- Takes the two screws of a small switch whose height is set during assembly, from the switch's side only; the far side can't be reached with a spanner.
- The switch, 6.4 mm thick, lies against an upright steel leg 1.52 mm thick. This part goes behind the leg.
- Screws: M2 x 10, 9.5 mm apart on a level line, through upright slots 2.4 mm wide that allow 1 mm up and down.
- A moving tongue comes down to 8 mm above the screw line at its middle setting.
- Load: the screws' clamping force; the switch is pushed with 1.5 N.
- Damp air.
- 2,000 a year.

Two loose nuts would turn out of reach. One plate with both threads can't turn, because each screw holds it for the other, so a single key sets the switch.

The screws pass 7.9 mm of switch and leg, which leaves 2.1 mm for the thread. A plate of 2.28 mm takes all of that, about five turns of M2, and the screw ends don't stick out.

It is 18 x 7 mm, enough to bridge both slots with 3 mm of metal left at each end. Raised by its full 1 mm, it still stays 3.5 mm below the tongue.

The outline is laser-cut from stainless 304 with 3 mm corners, then the holes are drilled and tapped in a jig.

The part in FreeCAD (millimetres):

```python
"""Nut plate. Lies behind the leg's slots, so that one key sets the switch.

Drawn lying flat: x runs along the screw line, y points up, and the top face goes against the leg.
"""

import FreeCAD as App
import Part
from FreeCAD import Vector

THICK_T = 2.28
CORNER_R = 3
SWITCH_HOLES = 9.5
SWITCH_SCREW = 2
NUT_PLATE_L = 18
NUT_PLATE_W = 7

SWITCH_SCREWS = [(SWITCH_HOLES / 2, 0), (-SWITCH_HOLES / 2, 0)]

plate = Part.makeBox(
    NUT_PLATE_L, NUT_PLATE_W, THICK_T, Vector(-NUT_PLATE_L / 2, -NUT_PLATE_W / 2, 0)
)
upright = [
    e for e in plate.Edges
    if abs(e.Vertexes[0].Z - e.Vertexes[1].Z) > THICK_T / 2
]
plate = plate.makeFillet(CORNER_R, upright)

for x, y in SWITCH_SCREWS:
    plate = plate.cut(Part.makeCylinder(SWITCH_SCREW / 2, THICK_T + 2, Vector(x, y, -1)))

result = plate
Part.show(result)
```
